Four of these hold the shelf rails in a humid 37 °C chamber; 12,000 a year. Users lift them out by hand and autoclave them at 121 °C.

Datum: the chamber's side wall, and the top of a 30 mm wide welded seat that carries the part's foot. Two welded hooks, 14 mm wide, keep it upright; their ledges, 1 mm thick, have their tops 20 and 560 mm above the seat. Seat and hooks each end in a lip, 8 mm high, whose inner face is 13 mm from the wall. The roof is 610 mm up, with a 20 mm corner radius.

Rails hang at 17 levels, 29 mm apart, the lowest centred 48 mm up. A rail's tab is 1 mm thick and 10.5 mm high, hooks over a wall of up to 1.4 mm whose face is 12 mm from the chamber wall, and reaches 7 mm behind that face. Up to four rails load it with 40 N each, 8 mm in front of the face.

The rail tabs need 7 mm of free depth behind the face, so the part is a channel: 24 mm wide, 12 mm deep, open toward the wall, 580 mm long. It is 1 mm stainless 304, electropolished for steam and wet air. A tab bears on 1 × 1 mm of slot edge, so 40 N gives 40 MPa.

The face has 17 slots, 2 × 11 mm, at 29 mm steps. Two windows, 14.6 × 12 mm, pass over the hooks. Lifting the upright 9 mm clears the seat's 8 mm lip and brings both windows level with the hooks. In place, each window's upper edge stays 1 mm above the hook's ledge. The weight therefore rests on the seat, and the hooks only hold the channel to the wall.

Slots and windows are all pierced from the face side. With 12,000 a year, a stamping tool is justified.

The part in build123d (millimetres):

```python
"""Upright. z = 0 is the chamber's side wall, y points up, and the foot stands on the seat at y = -280."""

from build123d import *

T = 1
UPRIGHT_D = 12
HANGER_Z = 280
HANGER_V = HANGER_Z, 20 - HANGER_Z
SLOT_PITCH = 29
SLOT_COUNT = 17
SLOT_L = 11
SLOT_W = 2


def strip(axis, start, end, t, *points, r=None):
    """A bent strip from start to end along an axis; points follow one face, and the metal lies to their left."""
    plane, way = {"x": (Plane.YZ, 1), "y": (Plane.XZ, -1), "z": (Plane.XY, 1)}[axis]
    near = [Vector(p) for p in points]
    left = [Vector(0, 0, 1).cross(b - a).normalized() for a, b in zip(near, near[1:])]
    mitres = [left[0], *[(a + b) / (1 + a.dot(b)) for a, b in zip(left, left[1:])], left[-1]]
    far = [p + m * t for p, m in zip(near, mitres)]
    with BuildPart() as part:
        with BuildSketch(plane.offset(way * start)) as edge:
            Polygon(*near, *far[::-1], align=None)
            for k in range(1, len(near) - 1):
                outer, inner = (near[k], far[k]) if left[k - 1].cross(left[k]).Z > 0 else (far[k], near[k])
                for corner, radius in ((outer, (r or t) + t), (inner, r or t)):
                    fillet(edge.vertices().sort_by_distance(corner)[0], radius)
        extrude(amount=end - start, dir=plane.z_dir * way)
    return part.part


def block(x, y, z, mode=Mode.ADD):
    """A box between two values on each axis."""
    with Locations((sum(x) / 2, sum(y) / 2, sum(z) / 2)):
        Box(abs(x[1] - x[0]), abs(y[1] - y[0]), abs(z[1] - z[0]), mode=mode)


with BuildPart() as upright:
    add(strip("y", -HANGER_Z, HANGER_Z + 20, T, (12, 0), (12, UPRIGHT_D), (-12, UPRIGHT_D), (-12, 0)))
    with Locations((0, 0, UPRIGHT_D)), GridLocations(0, SLOT_PITCH, 1, SLOT_COUNT):
        Box(SLOT_W, SLOT_L, 4, mode=Mode.SUBTRACT)
    for v in HANGER_V:
        block((-7.3, 7.3), (v - 11, v + 1), (0, UPRIGHT_D), Mode.SUBTRACT)

result = upright.part
```
